Each front hub of a glass lifter carries twin wheels and turns on this fixed axle; 240 a year. The axle is welded into a 50 mm bore in a 25 mm plate. From the plate's outer face outward, a seal for a 70 mm shaft runs from 34 to 44 mm. Two taper roller bearings of 50 mm bore follow, with cones at 46 to 66 mm and 162 to 182 mm, and then a self-locking 10 mm M45 × 1.5 slotted nut that sets their play. On one of the two axles an M16 rod stud, 20 mm long, also screws in centrally from inboard, its shoulder seating 22 mm inside the outer face. The wheels bring 13.3 kN, which on uneven ground may all act 170 mm out. Water and grit reach the seal.

The root at the plate is the place to check: 13.3 kN × 0.170 m = 2.26 kN m. On the spigot with its tapped hole that gives 187 MPa, even if the weld round the collar carries nothing. At the inner bearing's 49.4 mm grinding undercut, 13.3 kN × 0.124 m = 1.65 kN m gives 139 MPa. Weldable S355 bar is strong enough, turned and ground on the seats. The seal's track on the collar must be plunge-ground too, since a turned spiral would pump water in. S355 is soft for a lip in grit, so a worn track gets a thin repair sleeve.

A 49.95 mm spigot, 22 mm long, enters the plate. The 70 mm collar next to it stops against the plate, carries the seal lip and supports the first cone. The seat is 49.985 mm, a sliding fit, so that the nut can move the outer cone and set the play. A 42.4 mm relief leads into the M45 thread, which ends 4 mm beyond the nut. An M16 hole with 24 mm of thread in the inboard end takes the rod; both axles have it, so they are one part.

The part in FreeCAD (millimetres):

```python
"""Stub axle. z runs outward from the spigot's inboard end; the plate's outer face is at z = 22."""

import math
import FreeCAD as App
import Part
from FreeCAD import Vector

PITCH = {3: 0.5, 4: 0.7, 6: 1, 8: 1.25, 10: 1.5, 12: 1.75, 16: 2, 20: 2.5, 24: 3}
PLAY = 0.05  # of the spigot in the plate's bore; it comes off the spigot
LEAD = 1  # lead-in chamfer
JOURNAL = 50
COLLAR = 70
SEAT_FIT = 0.015  # the cups are pressed into N7 bores; the cones slide on g6 seats, so that the nut sets the play
NUT_THREAD = 45
NUT_RELIEF = 42.4
UNDERCUT = (49.4, 3)
RIM_T = 8
TYRES_Y = (334, 450)
AXLE_PLATE_Y = 255
AXLE_PLATE_T = 25
STUB_Y = 258
WHEEL_CONES = (12, 148)
WHEEL_FLANGE_T = 16
WHEEL_HUB_Y = TYRES_Y[0] - RIM_T / 2 - WHEEL_FLANGE_T
STUB_TAP = 24


def outline(points):
    return Part.Face(Part.makePolygon([Vector(x, 0, z) for x, z in points + points[:1]]))


def stepped(steps):
    """The outside of a turned section from steps (diameter, from, to), its free corners chamfered."""
    points = []
    for k, (d, start, end) in enumerate(steps):
        before, after = (steps[j][0] if 0 <= j < len(steps) else None for j in (k - 1, k + 1))
        for z, inward, other in ((start, 1, before), (end, -1, after)):
            free = other is None or d - other > 2 * LEAD
            corner = [(d / 2 - LEAD, z), (d / 2, z + inward * LEAD)] if free else [(d / 2, z)]
            points += corner[::inward]
    return points


def section(outside):
    """The half section of a turned piece, to revolve about z."""
    return outline(stepped(outside) + [(0, outside[-1][2]), (0, outside[0][1])])


def tapped(d, depth):
    """The half section of a blind tapped hole that goes down from z = 0, with its countersink and the drill's point."""
    core, floor = (d - PITCH[d]) / 2, depth + 3 * PITCH[d]
    return outline([(0, 0), (d / 2 + 0.5, 0), (d / 2, -0.5), (d / 2, -depth), (core, -depth), (core, -floor), (0, -floor - core * math.tan(math.radians(20)))])


def journal(spigot, first, last, thread, undercut=UNDERCUT):
    """The steps of a shaft for two bearings 30210: welded spigot, seal collar, grinding undercut, seats up to last, thread M45 x 1.5."""
    return [(JOURNAL - PLAY, 0, spigot), (COLLAR, spigot, first), (undercut[0], first, first + undercut[1]), (JOURNAL - SEAT_FIT, first + undercut[1], last - 5),
            (NUT_RELIEF, last - 5, last - 1), (NUT_THREAD, last - 1, last + thread)]


STUB = journal(AXLE_PLATE_Y + AXLE_PLATE_T - STUB_Y, *[WHEEL_HUB_Y - STUB_Y + z for z in WHEEL_CONES], 14)

stub = section(STUB).revolve(Vector(0, 0, 0), Vector(0, 0, 1), 360)
hole = tapped(16, STUB_TAP).revolve(Vector(0, 0, 0), Vector(0, 0, 1), 360)
stub = stub.cut(hole.rotated(Vector(0, 0, 0), Vector(1, 0, 0), 180))  # takes the shift rod

result = stub
Part.show(result)
```
